- Guides and holds a robot's battery on the chassis, and lets staff slide it out to the rear.
- Battery: 170 mm wide, 240 mm long, 108 mm high, 7 kg.
- Datum: the chassis's flat top, under the battery's middle.
- The battery slides on two runners, 12 mm wide, 236 mm long and 4 mm high, which stand on this part 58 mm either side of the middle.
- An angle stop, 70 mm wide, closes each end of the battery. Its foot runs 37 mm outward on this part, and two M4 screws, 22 mm either side and 148 mm from the middle, go through both into the chassis.
- A strap over the battery has its inner walls 90 mm either side of the middle.
- Load: 69 N on one side, if the robot is laid over for service.
- Dry, inside the shells. 1,500 a year.

The battery needs a floor and two side guides, which one bent sheet provides. I use 2 mm galvanised steel, laser-cut with both sides bent up. It stays dry, so it needs no further coating.

The sides stand 171 mm apart inside, 0.5 mm clear of the battery on each side. Outside they measure 175 mm, which fits between the strap's walls. They are 30 mm high. The battery's full weight at their upper edge gives 69 × 30 = 2.1 N m, or about 13 MPa over their 240 mm length.

The ends stay open, so the battery can slide. A tongue 70 mm wide runs 37 mm past each end, under the stops' feet. The stops' four screws clamp the tray as well, so it needs none of its own and no screw head lies in the battery's way. R8 corners lead from the floor into the tongues.

The model, in CadQuery:

```python
"""Battery tray."""

import math

import cadquery as cq


def pairs(*spots):
    """Each spot and its mirror image across the middle plane."""
    return [(side * x, *rest) for x, *rest in spots for side in (1, -1)]


def corners(x, y, about=(0, 0)):
    return [(about[0] + u, about[1] + v) for u, v in pairs((x, -y), (x, y))]


CLEAR = {3: 3.4, 4: 4.5, 5: 5.5, 6: 6.6}  # ISO 273 clearance holes
SHEET_T = 2
BATTERY_W = 170
BATTERY_L = 240
STOP_W, STOP_FOOT, STOP_SCREWS = 70, 37, corners(22, 148)  # the screws stand clear of the battery's handle, which reaches 18 mm past its rear end


def flange(heel, width, height, t):
    """A right-angle bend of inside radius t and its leg. heel: the middle of the line where the two outer faces would meet."""
    s = math.sqrt(0.5)
    return (
        cq.Workplane("XZ", origin=heel)
        .moveTo(-2 * t, 0)
        .threePointArc((-2 * t + 2 * t * s, 2 * t - 2 * t * s), (0, 2 * t))
        .lineTo(0, height)
        .lineTo(-t, height)
        .lineTo(-t, 2 * t)
        .threePointArc((-2 * t + t * s, 2 * t - t * s), (-2 * t, t))
        .close()
        .extrude(width / 2, both=True)
        .edges("|X")
        .edges(">Z")
        .fillet(3)
    )


half = BATTERY_W / 2 + SHEET_T + 0.5
stop_l = BATTERY_L + 2 * STOP_FOOT

floor = (
    cq.Workplane("XY")
    .rect(2 * (half - 2 * SHEET_T), BATTERY_L)
    .extrude(SHEET_T)
    .union(cq.Workplane("XY").rect(STOP_W, stop_l).extrude(SHEET_T))
    .edges("|Z")
    .edges(cq.selectors.BoxSelector((-STOP_W / 2 - 1, -stop_l, -1), (STOP_W / 2 + 1, stop_l, SHEET_T + 1)))
    .fillet(8)
    .faces(">Z")
    .workplane(origin=(0, 0, 0))
    .pushPoints(STOP_SCREWS)
    .hole(CLEAR[4])
)

side = flange((half, 0, 0), BATTERY_L, 30, SHEET_T)

result = floor.union(side).union(side.mirror("YZ"))
```
